- The half of a toy robot's right cannon arm that faces the body.
- Datum: the shoulder's centre in the joint plane; measure forward, down and inward.
- Collar: a square peg passes right through toward the outer half, 11.0 mm at 7.2 inward and 10.0 at the joint. Its corners are rounded, with a radius of 4.0 mm at 7.2 inward and 3.5 at the joint.
- Outer half: pegs of 2.8 mm, 1.8 high, at 10.9 forward, 15.5 and 26.3 down, and at 3.0 forward, 15.5 down. A 4.6 mm boss at 32.6 forward, 20.9 down stands 0.8 over the joint and takes a 2.3 x 8 screw from this side.
- Muzzle, axis 20.9 down: flange 19.2 in diameter, 45.0 to 46.3 forward, then 16.6.
- The body's shoulder ends 7.5 inward. Beside the elbow the torso lies at least 9.7 inward.
- A child may push the muzzle sideways with 30 N, 56 forward.
- Yearly need: 200,000.

Every screw should be hidden from the front, so this half carries the screw's well: 4.9 mm wide, with its seat 2.1 mm from the joint. That leaves 5.9 mm of screw beyond the joint. A recess of 4.8 mm takes the other half's boss and locates the forearm.

At the elbow, three sockets of 3 mm take the pegs. They stop the halves sliding along the joint when a push on the muzzle twists the arm with 1.7 N m. Blocks of 4.8 mm back them up.

The shoulder's flat face lies 7.2 mm inward, 0.3 mm short of the body. The collar's square runs through it in a sleeve of 1.1 mm wall with five ribs, so the peg bears along the whole depth.

Two ring ribs, at 43.6 to 44.9 and 46.4 to 47.7 mm forward, trap the muzzle's flange with 0.1 mm each side. The part is ABS, injection moulded with 1.3 mm walls. Ribs 6 mm wide along the cannon are styling.

CAD program (CadQuery, mm):

```python
"""Right arm inner. The origin is the brief's datum; x points rearward, y up and z inward, so forward and down are negative.
Only places along BARREL_AXIS, as in CANNON_ARM, CANNON_RIB, CUFF_Y and MUZZLE_Y, are positive forward."""

from math import atan2, cos, radians, tan
import cadquery as cq

WALL = 1.3
DRAFT, LOW_DRAFT, CONE = 1, 0.6, 3  # CONE is the draft of a ring whose axis lies in the parting
ARM_COVE = 0.4
PLAY = 0.2  # running clearance and end float
FIT = 0.1  # between mouldings that only locate each other
LEAD_IN = 0.3
RELIEF = 0.5  # height of raised panels and ridges
SCREW_HOLE = 2.6
BOSS, WELL, WELL_OUT = 4.6, 4.9, 7.2
SPIGOT = 0.8  # a boss enters the well of the other half by so much
SCREW_SEAT = SPIGOT + WALL
KEY_W = 11
KEY_R = 4
KEY_TAPER = 4
KEY_SLEEVE, SLEEVE_RIBS = 1.1, range(-30, 211, 60)
FOREARM_Z = -20.9
DRUM_R, DRUM_W, DRUM_CAP_X = 11.3, 14.4, 10.5
STUD_R, STUD_H, STUD_ANGLES = 3.4, 1.8, range(-15, 211, 45)
UPPER_ARM_R, UPPER_ARM_Y, ELBOW_R = 6.6, 1.5, 8.5
CANNON_ARM = ((8, 7.4, 0), (12, 9.9, 8), (16, 11, 0), (30, 14.2, 50), (38.5, 14.7, 3), (42, 14.2, 2), (52, 9.5, 0))
CUFF_Y, ARM_SCREW_Y = 17.5, -32.6
DOWEL, DOWEL_SOCKET = 3, 4.8
DOWEL_OFF, FOREARM_DOWEL_Y, ELBOW_DOWEL_Y = 5.4, -10.9, -3  # how far off the forearm's axis; a pair at its root, and one inside the bend
CANNON_RIB_W, CANNON_RIB = 6, [(19, 11.4, 0), (30, 14.8, 30), (40, 15.3, 4), (44, 16.5, 1.8), (52, 11, 0)]
GUARD_OUT = 12.4
MUZZLE_R = 8.3
MUZZLE_FLANGE = 9.6
MUZZLE_Y = (45, 58.6)

# the parting plane, with x across the forearm and y forward along its axis
BARREL_AXIS = cq.Plane(origin=(0, FOREARM_Z, 0), xDir=(0, 1, 0), normal=(0, 0, 1))


def slope(height, draft=DRAFT):
    return abs(height) * tan(radians(draft))


def oblong(x0, x1, y0, y1, r=0):
    return [(x0, y0, r), (x1, y0, r), (x1, y1, r), (x0, y1, r)]


def outline(corners, inset=0):
    """A polygon (u, v, radius), anticlockwise, with round corners, moved inward by inset."""
    points, ends = [cq.Vector(u, v) for u, v, _ in corners], []
    for k, (point, (*_, radius)) in enumerate(zip(points, corners)):
        come, go = (point - points[k - 1]).normalized(), (points[(k + 1) % len(points)] - point).normalized()
        turn = atan2(come.cross(go).z, come.dot(go))
        inward = cq.Vector(-(come + go).y, (come + go).x).normalized()
        point = point + inward * (inset / cos(turn / 2))
        way = 1 if turn > 0 else -1
        r = max(radius - way * inset, LEAD_IN) if radius else 0
        reach = r * abs(tan(turn / 2))
        ends.append((point - come * reach, point + inward * (way * r * (1 / cos(turn / 2) - 1)), point + go * reach))
    edges = []
    for arc, following in zip(ends, ends[1:] + ends[:1]):
        if (arc[0] - arc[2]).Length > 1e-6:
            edges.append(cq.Edge.makeThreePointArc(*arc))
        edges.append(cq.Edge.makeLine(arc[2], following[0]))
    return cq.Wire.assembleEdges(edges)


def block(corners, *levels):
    """A drafted block between two levels (z, inset) of an outline."""
    wires = [outline(corners, inset).moved(cq.Location((0, 0, z))) for z, inset in levels]
    return cq.Workplane(obj=cq.Solid.makeLoft(wires, True))


def post(at, d, root, tip, draft=LOW_DRAFT):
    """A drafted round post, or the pin that cores a hole, of diameter d at its tip."""
    base, way = cq.Vector(at[0], at[1], root), cq.Vector(0, 0, tip - root)
    return cq.Workplane(obj=cq.Solid.makeCone(d / 2 + slope(tip - root, draft), d / 2, abs(tip - root), base, way))


def rod(at, d, start, end):
    return cq.Workplane("XY", origin=(at[0], at[1], start)).circle(d / 2).extrude(end - start)


def turned(profile, plane):
    """A profile (r, z) turned about the plane's y axis."""
    return cq.Workplane(plane).polyline(profile).close().revolve(360, (0, 0), (0, 1))


def above(level):
    return cq.Workplane("XY", origin=(0, 0, level)).box(400, 400, 200, centered=(True, True, False))


def inside_corner(solid, edge):
    """Whether two faces of the solid meet in a sharp inside corner along the edge."""
    faces = edge.ancestors(solid, "Face").Faces()
    if len(faces) < 2:
        return False
    middle = edge.positionAt(0.5)
    first, second = (face.normalAt(middle) for face in faces[:2])
    if first.cross(second).Length <= 0.2:
        return False
    return solid.isInside(middle + (second - first).normalized() * 0.01)


def coved(room, r, where):
    """A room with a cove wherever two of its walls meet."""
    walls = above(0).cut(room).solids()
    solid = walls.val()
    corners = walls.edges().filter(lambda edge: where(edge) and inside_corner(solid, edge))
    return above(0).cut(corners.fillet(r))


def flange_rib(inner, flange, start, end):
    """A ring rib inside a shell that is parted along its axis; it runs from start to end at the radius of the flange that it holds."""
    (r0, grow0), (r1, grow1) = ((r, (r - flange) * tan(radians(CONE))) for r in (inner, 22))
    return turned([(r0, start - grow0), (r1, start - grow1), (r1, end + grow1), (r0, end + grow0)], BARREL_AXIS)


def forearm_profile(rows, inset):
    """The rows of a forearm as a profile on one side of its axis, moved inward by inset."""
    rear, front = ((-inset, y + way * slope(r + inset, CONE), 0) for (y, r, _), way in ((rows[0], -1), (rows[-1], 1)))
    wire = outline([rear, *((r, y, blend) for y, r, blend in rows), front], inset)
    return cq.Workplane(BARREL_AXIS).add(wire.moved(cq.Location(BARREL_AXIS))).toPending()


def arm_body(inset=0):
    """The half of an arm that lies on +z."""
    drum = post((0, 0), 2 * (DRUM_R - FIT - inset), -1, DRUM_W / 2 - inset, DRAFT).edges(">Z").fillet(2.2 - inset)
    bend = (
        cq.Workplane("XY")
        .moveTo(UPPER_ARM_Y, -6)
        .lineTo(UPPER_ARM_Y, FOREARM_Z + ELBOW_R)
        .tangentArcPoint((UPPER_ARM_Y - ELBOW_R, FOREARM_Z), relative=False)
        .lineTo(-15, FOREARM_Z)
    )
    upper_arm = cq.Workplane("XZ", origin=(UPPER_ARM_Y, -6, 0)).circle(UPPER_ARM_R - inset).sweep(bend)
    forearm = forearm_profile(CANNON_ARM, inset).revolve(360, (0, 0), (0, 1))
    rib = forearm_profile(CANNON_RIB, inset).extrude(CANNON_RIB_W - 2 * inset).translate((0, 0, inset - CANNON_RIB_W / 2))
    ribs = cq.Workplane()
    for turn in (0, 90, 180, 270):
        ribs.add(rib.rotate((0, FOREARM_Z, 0), (-1, FOREARM_Z, 0), turn))
    return drum.union(upper_arm).union(forearm).union(ribs).intersect(above(0))


def key_sleeve():
    """The sleeve round the hole for the collar's square, and the ribs that tie it to the drum; they end just short of the seam."""
    inset = slope(DRUM_W / 2, KEY_TAPER) - FIT - KEY_SLEEVE
    sleeve = block(key, (FIT, inset), (DRUM_CAP_X, inset - slope(DRUM_CAP_X, KEY_TAPER)))
    rib = block(
        oblong(KEY_W / 2, DRUM_R, -KEY_SLEEVE / 2, KEY_SLEEVE / 2),
        (RELIEF, slope(DRUM_W / 2 - RELIEF, LOW_DRAFT)),
        (DRUM_W / 2, 0),
    )
    for angle in SLEEVE_RIBS:
        sleeve.add(rib.rotate((0, 0, 0), (0, 0, 1), angle))
    return sleeve


def at_dowels(body):
    """A copy at each dowel, turned so that its boss, drawn toward -x, runs into the forearm's wall, or from the bend to the next boss."""
    places = ((FOREARM_DOWEL_Y, -DOWEL_OFF, 90), (FOREARM_DOWEL_Y, DOWEL_OFF, -90), (ELBOW_DOWEL_Y, DOWEL_OFF, 0))
    copies = cq.Workplane()
    for y, off, turn in places:
        copies.add(body.rotate((0, 0, 0), (0, 0, 1), turn).translate((y, FOREARM_Z + off, 0)))
    return copies


screw = (ARM_SCREW_Y, FOREARM_Z)
key = oblong(-KEY_W / 2, KEY_W / 2, -KEY_W / 2, KEY_W / 2, KEY_R)

# what stands in the room: the screw's well, the key's sleeve, the dowels' sockets and the ribs that trap the flange of the muzzle
half = DOWEL_SOCKET / 2
socket = block(
    oblong(FOREARM_DOWEL_Y - ELBOW_DOWEL_Y - half, half, -half, half, half - PLAY),
    (0, 0),
    (GUARD_OUT, -slope(GUARD_OUT, LOW_DRAFT)),
)
posts = cq.Workplane().add(post(screw, WELL_OUT, 18, 0)).add(key_sleeve()).add(at_dowels(socket))
behind, before = (MUZZLE_R - 1, MUZZLE_Y[0] - FIT - WALL), (MUZZLE_R + FIT, MUZZLE_Y[0] + WALL + FIT)
for r, y in (behind, before):
    posts.add(flange_rib(r, MUZZLE_FLANGE, y, y + WALL))

inside = arm_body(WALL)
coved_from = -20  # the cannon's ribs are too narrow inside for coves
room = coved(inside.cut(posts), ARM_COVE, lambda edge: edge.positionAt(0.5).x > coved_from)

# studs round the drum
stud = cq.Workplane(obj=cq.Solid.makeSphere(STUD_R, angleDegrees1=0, angleDegrees2=90, angleDegrees3=360))
stud = stud.translate((-(DRUM_R + STUD_H - STUD_R), 0, 0))
studs = cq.Workplane()
for angle in STUD_ANGLES:
    studs.add(stud.rotate((0, 0, 0), (0, 0, 1), angle + 180))

# bead round the cuff
(y0, r0, _), (y1, r1, _) = CANNON_ARM[2:4]
cuff = r0 + (r1 - r0) * (CUFF_Y - y0) / (y1 - y0)
bead = [(cuff - 1, CUFF_Y - 0.8), (cuff + LEAD_IN, CUFF_Y - 0.4), (cuff + RELIEF, CUFF_Y + 0.4), (cuff - 1, CUFF_Y + 1.2)]

# the opening that the muzzle stands in
mouth_y = CANNON_ARM[-1][0] - 2
arm_mouth = cq.Workplane("YZ", origin=(-mouth_y, FOREARM_Z, 0)).circle(MUZZLE_R + FIT).extrude(mouth_y - 60)

# the hole for the collar's square
key_socket = block(key, (0, slope(DRUM_W / 2, KEY_TAPER) - FIT), (DRUM_W / 2, -FIT))

# a drafted hole with a lead-in, that takes a dowel
dowel_hole = turned(
    [
        (0, 0),
        (DOWEL / 2 + LEAD_IN, 0),
        (DOWEL / 2, LEAD_IN),
        (DOWEL / 2 - slope(GUARD_OUT, LOW_DRAFT), GUARD_OUT),
        (0, GUARD_OUT),
    ],
    "XZ",
)

arm = (
    arm_body()
    .union(studs)
    .union(turned(bead, BARREL_AXIS).intersect(above(0)))
    .cut(room)
    .cut(arm_mouth)
    .cut(key_socket)
    # counterbore, screw hole and spigot seat
    .cut(post(screw, WELL, 18, SCREW_SEAT))
    .cut(rod(screw, SCREW_HOLE, 0, 18))
    .cut(rod(screw, BOSS + 2 * FIT, 0, SPIGOT))
    .cut(inside.intersect(at_dowels(dowel_hole)))
)

result = arm
```
